The lower tail panels of a drone double as its rear legs. This is the outer end of the left one. Coordinates lie in the panel, which slopes 29° down: x outward from the thrust line, y aft from the nose, z square to the panel, mm.

- Inner end: bonded at x 360
- Section: y 1907 to 2070 and 21 thick there; y 1939 to 2060 and 16 thick at x 570
- Carbon tube: Ø11.9/8 at y 1995, z 0, ending at x 545; bonded further in, while this print slides on it as it grows with heat
- Rubber foot: Ø16 × 3 with stem Ø7 × 6, centre of its face against the print at (559, 1995, −12.6), axis vertical on the standing aircraft
- Touchdown: 200 N up on that foot
- Control surface: hinge line y 2021, hinge at x 483, outer end x 526 with 2 mm of room beyond it, 25° each way
- Hinge wire: Ø2, ending at x 562; must be held in, yet drawn out in service
- Wet grass and grit; 60 a year

Touchdown decides how this end is built. The 200 N acts 168 mm from the inner joint, measured level, so the bending there is 33.6 N m. A 1 mm nylon skin should not carry that. The carbon tube does, at about 255 MPa, and the print fits round it nearly to the tip.

PA12 powder printing makes the thin aerofoil and the solid heel in one piece. The heel is a 17 mm post, upright when the aircraft stands, so the rubber foot meets the ground flat. Its 6.4 mm hole grips the ribbed 7 mm stem. The rear of the tip is left solid around it.

On a 3 mm foot the tip stands too near the ground. Its lower edge is at 285 − 570 sin 29° − 8.15 cos 29° = 1.5 mm, so grit, or a foot that sinks into grass, brings the nylon down on the ground. The designer of the rubber feet is therefore asked for 6 mm instead of 3 on both tail panels, with the same stem, which gives 4.5 mm. The heel suits either foot, and its face stays where it is: moved up by the same 3 mm, it would undo the gain. The tail then stands 3 mm higher, which tips the aircraft 0.1° nose down and brings the top of its fin from 497 to 500 mm.

One 4 mm lug carries the control surface's outer hinge. The hinge wire runs on into the tip, where a small screw on top blocks its end. With the screw out, pliers reach the wire through a recess underneath.

The part in build123d (millimetres):

```python
"""Left tail foot."""

import math
from bisect import bisect
from functools import cache
from build123d import *

SPAN = 4005
LENGTH = 2263
BOND = 0.3  # room round a tube or plug in a printed bore, on the diameter: for glue, or to slide where it isn't bonded
SLIDE = 0.3  # play of a plug-in joint in a printed bore
GAP = 0.5  # round hatches, lids and control surfaces
LEAD = 0.6  # lead-in at the mouth of a bore
GROWTH = 5  # end room of a tube or wire that a skin slides on, for 40 K either way
FAR = 700  # reach of a cut that goes right through
AXIS_Z = 285  # thrust line
WEB = 2
PAD_D = 16
PAD_H = 3  # height of the heel's face in the model: it stays 3 under a 6 mm foot, which lifts the tail
PAD_STEM = (7, 6)
PAD_HOLE = 6.4
CENTRE_WING = [(30, 575, 1088, 40, 17, 383, 357), (110, 599, 1048, 42, 16, 384, 363), (189, 633, 1009, 42, 13, 383, 371),
               (260, 659, 993, 41, 12, 382, 376), (330, 676, 982, 41, 11, 382, 379), (445, 692, 974, 40, 10, 381, 381),
               (563, 700, 970, 40, 10, 381, 381), (718, 708, 966, 40, 10, 381, 381)]
OUTER_WING = [CENTRE_WING[-1], (1854, 776, 936, 22, 6, 384, 384)]
WING_TIP = [OUTER_WING[-1], (1890, 785, 937, 20, 6, 385, 385), (1930, 812, 941, 16, 4, 388, 388), (1965, 856, 947, 10, 2, 392, 392),
            (1990, 908, 952, 5, 1, 396, 396), (SPAN / 2, 942, 955, 2, 0, 398, 398)]
EDGE_T = 1.0
AILERON_X = 1097
TIP_X = WING_TIP[0][0]
COLLAR_WALL = 2
COLLAR_L = 30
WING_WALL = 1.0
RIB_T = 1.5
RIBS = (315, 441, 845, 970, 1175, 1330, 1560, 1700)
STRINGER_T, STRINGER_H = 0.8, (10, 6)  # under the upper and on the lower skin
STRINGERS = ((668, 700, 730, 776, 800, 828, 856, 888, 918), (715, 776, 843, 895))
SPAR_Z = 389
DUCT_Y = 838
DUCT = (38, 13)
SERVO_PLUG = (6, 12, 10)
PLUG_FLANGE = (2, 1.9)
ANHEDRAL = 29
TAIL_STUB = [(25, 1792, 2102, 34, 0, 0, 0), (55, 1812, 2095, 31, 0, 0, 0), (72, 1841, 2090, 29, 0, 0, 0), (88, 1860, 2085, 28, 0, 0, 0), (106, 1869, 2081, 27, 0, 0, 0)]
TAIL = [TAIL_STUB[-1], (570, 1939, 2060, 16, 0, 0, 0)]
TAIL_X, TAIL_TIP, TAIL_RIBS, TAIL_SPLIT, TAIL_FOOT = TAIL[0][0], TAIL[-1][0], (260, 455), 360, 552
TAIL_SPAR, TAIL_SPAR_Y, TAIL_SPAR_X, TAIL_STRINGERS = (11.9, 8), 1995, (8, 545), ((1905, 1935, 1965), ())
TAIL_JOINER = (16, 12)
TONGUE = (22, 20, 9)
TONGUE_Y = 1910
TAIL_PLUG_Y = 1952
AILERON = dict(rows=OUTER_WING, y=895, z=388, ends=(AILERON_X, TIP_X), lugs=(1146, 1366, 1586, 1806), fixed=1366, horn=1255)
RUDDERVATOR = dict(rows=TAIL, y=2021, z=0, ends=(128, 528), lugs=(180, 332, 483), fixed=180, horn=215)
HINGE_WIRE = 2
HINGE_LUG = 4
HINGE_LUG_R = 3.5
HINGE_GRIP = 8
BUSH_SEAT = 3.6
AILERON_WIRE, TAIL_WIRE = (AILERON_X + GROWTH, 1925), (RUDDERVATOR["ends"][0] - HINGE_GRIP, TAIL_TIP - HINGE_GRIP)
KEEPER_SETBACK, KEEPER_SEATS = 1.3, (-2.3, 3.5)  # the screw behind a hinge wire: from the wire's end; its seat under the wing and on top of the tail
PLIERS = (16, 10, 4)  # recess in the underside where a wire is gripped: length, width, from its end
ARM = 22
ARM_T = 3
ROD_L = 54
SERVO_X, SERVO_Y, SERVO_T, SERVO_LUG_T = (-37, -3), (-22, 10), 12, 2
SERVO_SCREWS, COVER_SCREWS = ((-41.5, -6), (1.5, -16)), ((-50.5, -5.5), (11.5, -5.5))
SERVO_SEAT = 3  # how far the cradle's rails reach over each end of the case
COVER_AT = (-19.5, -5.5)
COVER = (70, 44)
COVER_Z = -8.5
SERVO_WINDOW = (54, 37)
TAPPING_HEADS, TAPPING_PILOT = {2.2: (4.2, 1.8), 2.9: (5.5, 2.4)}, {2.2: 1.7, 2.9: 2.3}
INSERT_L = {3: 5, 4: 6, 5: 7}
UP = (0, 0, 1)
DOWN = (0, 0, -1)
AFT = (0, 1, 0)
LEFT = (1, 0, 0)
RIGHT = (-1, 0, 0)
CUT = Mode.SUBTRACT


def block(x=(-FAR, FAR), y=(-FAR, LENGTH), z=(-FAR, FAR)):
    (x0, x1), (y0, y1), (z0, z1) = sorted(x), sorted(y), sorted(z)
    return Solid.make_box(x1 - x0, y1 - y0, z1 - z0, Plane((x0, y0, z0)))


def about(middle, width):
    return middle - width / 2, middle + width / 2


def run(ends):
    return ends[1] - ends[0]


def rod(start, way, d, length):
    return Solid.make_cylinder(d / 2, length, Plane(start, z_dir=way))


def bore(mouth, way, d, depth, lead=LEAD):
    """A hole from its mouth along way, with a lead-in."""
    outline = Wire.make_polygon([(0, 0, -1), (d / 2 + lead, 0, -1), (d / 2 + lead, 0, 0), (d / 2, 0, lead), (d / 2, 0, depth), (0, 0, depth)])
    return Plane(mouth, z_dir=way) * Solid.revolve(Face(outline), 360, Axis.Z)


def pad(x, y, z, width, length, radius):
    """A block with round corners between two heights."""
    outline = Face.make_rect(width, length, Plane((x, y, z[0])))
    return Solid.extrude(outline.fillet_2d(radius, outline.vertices()), (0, 0, z[1] - z[0]))


def facing(origin, z_dir, x_dir=None):
    return Location(Plane(origin, x_dir=x_dir, z_dir=z_dir))


def insert_hole(place, d):
    """For a heat-set insert whose face lies at place."""
    return place * bore((0, 0, 0), DOWN, d + 1, INSERT_L[d] + 1.2, 0.3)


def pilot_hole(place, d, depth):
    return place * bore((0, 0, 0), DOWN, TAPPING_PILOT[d], depth, 0.3)


def plug_boss(place, size, side):
    """Round a connector half that lies on that side of its mating face."""
    return place * block(about(0, size[0] + 2 * WEB), about(0, size[1] + PLUG_FLANGE[0] + 2 * WEB), (-side, side * (size[2] - 1)))


def plug_pocket(place, size, side):
    """With a step that the connector's flange stops on."""
    x, y = (size[0] + BOND) / 2, (size[1] + BOND) / 2
    half = [(y + PLUG_FLANGE[0], -2), (y + PLUG_FLANGE[0], PLUG_FLANGE[1]), (y, PLUG_FLANGE[1]), (y, size[2] + 1)]
    outline = Wire.make_polygon([(-x, hand * u, side * v) for hand in (1, -1) for u, v in half[::hand]])
    return place * Solid.extrude(Face(outline), (2 * x, 0, 0))


TAIL_FRAME = Location((0, 0, AXIS_Z), (0, ANHEDRAL, 0))
TAIL_PLUG = facing((TAIL_X, TAIL_PLUG_Y, 0), LEFT, UP)
TONGUE_INSERT = facing((TAIL_X - TONGUE[0] / 2, TONGUE_Y, -TONGUE[2] / 2), DOWN)


def keeper_seat(surface, wire_end, height):
    return facing((wire_end + KEEPER_SETBACK, surface["y"], surface["z"] + height), UP if height > 0 else DOWN)


def drive_frame(surface):
    return Pos(surface["horn"], surface["y"] - ROD_L, surface["z"])


def between(rows, at):
    """The row at a station, on curves that pass through the given rows and never overshoot them."""
    rates = [[(v - u) / (b[0] - a[0]) for u, v in zip(a, b)] for a, b in zip(rows, rows[1:])]
    slopes = [rates[0], *([2 * p * q / (p + q) if p * q > 0 else 0 for p, q in zip(a, b)] for a, b in zip(rates, rates[1:])), rates[-1]]
    k = min(max(bisect([row[0] for row in rows], at) - 1, 0), len(rows) - 2)
    h = rows[k + 1][0] - rows[k][0]
    t = (at - rows[k][0]) / h
    return [(1 + 2 * t) * (1 - t) ** 2 * a + t * (1 - t) ** 2 * h * p + t * t * (3 - 2 * t) * b + t * t * (t - 1) * h * q
            for a, b, p, q in zip(rows[k], rows[k + 1], slopes[k], slopes[k + 1])]


def stations(start, end, count):
    return [start + (end - start) * k / (count - 1) for k in range(count)]


def solve(rising, low, high):
    for _ in range(24):
        middle = (low + high) / 2
        low, high = (middle, high) if rising(middle) < 0 else (low, middle)
    return low


def skin(row, u):
    """A point of an aerofoil of the NACA four-digit family: u is 0 at the nose, 1 at the upper and -1 at the lower trailing edge."""
    x, front, rear, thick, camber, z_front, z_rear = row
    s = u * u
    half = 5 * thick * (0.2969 * abs(u) - 0.126 * s - 0.3516 * s ** 2 + 0.2843 * s ** 3 - 0.1036 * s ** 4) + EDGE_T / 2 * s
    mid = z_front + (z_rear - z_front) * s + 4 * camber * s * (1 - s) * (1.2 - 0.4 * s)
    return Vector(x, front + (rear - front) * s, mid + math.copysign(half, u))


def under_skin(row, u, wall):
    along = (skin(row, u + 1e-4) - skin(row, u - 1e-4)).normalized()
    return skin(row, u) + Vector(0, along.Z, -along.Y) * wall


def chord_u(row, y):
    return math.sqrt((y - row[1]) / (row[2] - row[1]))


def room_end(row, wall):
    """Where the two skins leave a gap of 1.5 and the solid trailing edge begins."""
    return solve(lambda u: 2 * wall + 1.5 - (skin(row, u) - skin(row, -u)).Z, 0.55, 1)


def foil_section(row, wall=0.0, web=None):
    end = chord_u(row, web) if web else room_end(row, wall) if wall else 1
    points = [under_skin(row, u, wall) for u in stations(-end, end, 25)]
    return Wire([Edge.make_spline(points, parameters=list(range(25))), Edge.make_line(points[-1], points[0])])


def foil(rows, start, end, wall=0.0, web=None):
    """A length of wing along x; with wall the room inside it, which ends at the web's y if there is one."""
    count = 2 if len(rows) == 2 else 9
    sections = []
    for x in stations(start, end, count):
        row = between(rows, x)
        row[1] += wall * (math.hypot(1, between(rows, x + 1)[1] - row[1]) - 1)  # a swept nose needs more wall along the chord
        sections.append(foil_section(row, wall, web))
    return Solid.make_loft(sections, ruled=count == 2)


def cut_each(solids):
    for solid in solids:
        add(solid, mode=CUT)


def nose_radius(surface, x):
    row = between(surface["rows"], x)
    return (skin(row, chord_u(row, surface["y"])) - skin(row, -chord_u(row, surface["y"]))).Z / 2


def web_y(surface, x):
    return surface["y"] - nose_radius(surface, x) - 2 * GAP - 1.5


def cove(surface):
    """What the fixed part gives up for the surface, less the hinge lugs."""
    (start, end), y, z = surface["ends"], surface["y"], surface["z"]
    with BuildPart() as room:
        for x in (start, end):
            radius = nose_radius(surface, x) + 2 * GAP
            with BuildSketch(Plane.YZ.offset(x)):
                with Locations((y, z)):
                    Circle(radius)
                with Locations((y - 0.55 * radius, z)):
                    Rectangle(100, 50, align=(Align.MIN, Align.CENTER))
        loft(ruled=True)
        for x in surface["lugs"]:
            with BuildSketch(Plane.YZ.offset(x)):
                with Locations((y - 8, z)):
                    SlotCenterToCenter(16, 2 * HINGE_LUG_R)
            extrude(amount=HINGE_LUG / 2, both=True, mode=CUT)
    return room.part


def on_hinge(surface, x, way=RIGHT):
    return facing((x, surface["y"], surface["z"]), way)


def bushed(surface):
    return surface["lugs"][:2]


def lug_holes(surface):
    """A bush's seat, or a funnel for the wire, which is fed from the tip."""
    return [on_hinge(surface, x + HINGE_LUG / 2) * bore((0, 0, 0), UP, *((BUSH_SEAT, HINGE_LUG, 0.3) if x in bushed(surface) else (HINGE_WIRE + SLIDE, HINGE_LUG, 1)))
            for x in surface["lugs"]]


def hinge_bore(surface, d, start, end):
    return rod((start, surface["y"], surface["z"]), LEFT, d, end - start)


def servo_bosses(surface):
    """The cover's frame, and a cradle: two walls from skin to skin, and between them two rails that the servo is screwed against."""
    across, (front, rear) = about(COVER_AT[0], COVER[0] + 4), about(COVER_AT[1], SERVO_WINDOW[1] + 2 * WEB)
    rails = (SERVO_SCREWS[0][0] - 3.5, SERVO_X[0] + SERVO_SEAT), (SERVO_X[1] - SERVO_SEAT, SERVO_SCREWS[1][0] + 3.5)
    solids = [pad(*COVER_AT, (-ARM, COVER_Z + WEB), COVER[0] + 4, COVER[1] + 4, 5),
              *(block(across, about(y, WEB), (-ARM, ARM)) for y in (front, rear)), *(block(x, (front, rear), (SERVO_T / 2, 2 * ARM)) for x in rails),
              *(rod((x, y, COVER_Z), UP, 6, 8) for x, y in COVER_SCREWS), *(rod((x, y, SERVO_LUG_T / 2), UP, 6.5, ARM) for x, y in SERVO_SCREWS)]
    return [drive_frame(surface) * solid for solid in solids]


def servo_bay(surface):
    solids = [pad(*COVER_AT, (-ARM, COVER_Z), COVER[0] + 2 * GAP, COVER[1] + 2 * GAP, 4), pad(*COVER_AT, (COVER_Z - 1, COVER_Z + WEB + 1), *SERVO_WINDOW, 2),
              block(about(sum(SERVO_X) / 2, run(SERVO_X) + 2 * GAP), about(sum(SERVO_Y) / 2, run(SERVO_Y) + 2 * GAP), (0, SERVO_T / 2)),
              rod((SERVO_X[1], 0, 0), LEFT, SERVO_T - 1, 2 * ARM_T + 2),
              *(pilot_hole(facing((x, y, COVER_Z), DOWN), 2.2, 6.5) for x, y in COVER_SCREWS),
              *(pilot_hole(facing((x, y, SERVO_LUG_T / 2), DOWN), 2.2, 6) for x, y in SERVO_SCREWS)]
    return [drive_frame(surface) * solid for solid in solids]


KEEPERS = keeper_seat(AILERON, AILERON_WIRE[1], KEEPER_SEATS[0]), keeper_seat(RUDDERVATOR, TAIL_WIRE[1], KEEPER_SEATS[1])


def pliers_recess(surface, wire_end, wall=0.0):
    length, width, setback = PLIERS
    return pad(wire_end - setback - length / 2, surface["y"], (surface["z"] - 20, surface["z"] + HINGE_WIRE + wall), length + 2 * wall, width + 2 * wall, 2 + wall)


def keeper_holes(surface, seat, wire_end):
    """With this screw out, pliers in the recess work the hinge wire out at the tip, and the surface comes off."""
    return [pilot_hole(seat, 2.2, 7), seat * rod((0, 0, 0), UP, TAPPING_HEADS[2.2][0] + 2 * GAP, 6), pliers_recess(surface, wire_end)]


def spar_bore(y, tube, start, end, z=SPAR_Z):
    """From its inboard mouth."""
    return facing((start, y, z), LEFT, AFT) * bore((0, 0, 0), UP, tube[0] + BOND, end - start)


def duct(start, end, y=DUCT_Y, z=SPAR_Z, size=DUCT):
    """A slot through a rib, by which the powder runs out of the print."""
    with BuildPart() as way:
        with BuildSketch(Plane.YZ.offset(start)):
            with Locations((y, z)):
                SlotOverall(*size)
        extrude(amount=end - start)
    return way.part


def stringers(rows, ribs, ys):
    """Blades along the inside of the skins, from rib to rib."""
    blades = []
    for side, places, most in zip((1, -1), ys, STRINGER_H):
        for y in places:
            edge = []
            for row in (between(rows, x) for x in ribs):
                if row[1] + 12 < y < row[2] - 30:
                    near, far = (skin(row, way * chord_u(row, y)).Z for way in (side, -side))
                    edge.append(Vector(row[0], y - STRINGER_T / 2, near - side * min(most, abs(near - far) / 3)))
            if len(edge) > 1:
                outside = [point + Vector(0, 0, 40 * side) for point in (edge[-1], edge[0])]
                blades.append(Solid.extrude(Face(Wire.make_polygon(edge + outside)), (0, STRINGER_T, 0)))
    return blades


def wing_length(rows, start, end, inside=(), outside=(), web=None, ribs=RIBS, blades=STRINGERS):
    """A length of wing skin with a rib at each end and ribs between. inside: what stands in its room; outside: what is added to its skin."""
    with BuildPart() as room:
        add(foil(rows, start + WEB, end - WEB, WING_WALL, web))
        add(stringers(rows, ribs_of(start, end, ribs), blades), mode=CUT)
        cut_each([*(block(about(x, RIB_T)) for x in ribs if start < x < end), *inside])
    with BuildPart() as panel:
        add(foil(rows, start, end))
        for solid in outside:
            add(solid)
        add(room.part, mode=CUT)
    return panel.part


def ribs_of(start, end, ribs=RIBS):
    return [start, *(x for x in ribs if start < x < end), end]


TAIL_PAD = ((TAIL_FRAME * Pos(TAIL_FOOT, TAIL_SPAR_Y)).position.X, TAIL_SPAR_Y, PAD_H)


@cache
def tail_panel():
    (length, width, thick), (root, tip) = TONGUE, RUDDERVATOR["ends"]
    inside = [*servo_bosses(RUDDERVATOR), plug_boss(TAIL_PLUG, SERVO_PLUG, 1), block((TAIL_X, TAIL_X + 4)), block(about(TAIL_SPLIT, 2 * WEB)),
              block((TAIL_FOOT - 12, TAIL_TIP), (TAIL_SPAR_Y - PAD_D + 2, LENGTH)),
              *(rod((x, TAIL_SPAR_Y, 0), LEFT, tube[0] + 2 * COLLAR_WALL, COLLAR_L)  # the joiner is bonded in the first collar
                for x, tube in ((TAIL_X, TAIL_JOINER), (TAIL_FOOT - COLLAR_L, TAIL_SPAR)))]
    with BuildPart() as panel:
        add(wing_length(TAIL, TAIL_X, TAIL_TIP, inside, web=web_y(RUDDERVATOR, TAIL_X), ribs=TAIL_RIBS, blades=TAIL_STRINGERS))
        add(TAIL_FRAME.inverse() * rod(TAIL_PAD, UP, PAD_D + 1, 14))  # heel for the wear pad
        with BuildSketch(Plane.XY.offset(-thick / 2)) as tongue:
            with Locations((TAIL_X, TONGUE_Y)):
                Rectangle(length, width, align=(Align.MAX, Align.CENTER))
            chamfer(tongue.vertices().group_by(Axis.X)[0], 2)
        extrude(amount=thick)
        cut_each([cove(RUDDERVATOR), spar_bore(TAIL_SPAR_Y, TAIL_JOINER, TAIL_X, TAIL_RIBS[0] + WEB, 0)])
        add([spar_bore(TAIL_SPAR_Y, TAIL_SPAR, TAIL_X, TAIL_SPAR_X[1] + 3, 0), *lug_holes(RUDDERVATOR), hinge_bore(RUDDERVATOR, HINGE_WIRE + SLIDE, tip - 1, TAIL_TIP + 1),
             on_hinge(RUDDERVATOR, root) * bore((0, 0, 0), UP, HINGE_WIRE + SLIDE, HINGE_GRIP + GROWTH, 1),
             insert_hole(TONGUE_INSERT, 4), plug_pocket(TAIL_PLUG, SERVO_PLUG, 1), *(duct(x - WEB - 1, x + WEB + 1, TAIL_SPAR_Y - 32, 0, (34, 9)) for x in (*TAIL_RIBS, TAIL_SPLIT))], mode=CUT)
        cut_each([*servo_bay(RUDDERVATOR), *keeper_holes(RUDDERVATOR, KEEPERS[1], TAIL_WIRE[1]), TAIL_FRAME.inverse() * bore(TAIL_PAD, UP, PAD_HOLE, PAD_STEM[1] + 1)])
    return panel.part


@cache
def make_left_tail_foot():
    with BuildPart() as foot:
        add(tail_panel())
        add(block((0, TAIL_SPLIT)), mode=CUT)
    return foot.part


result = make_left_tail_foot()
```
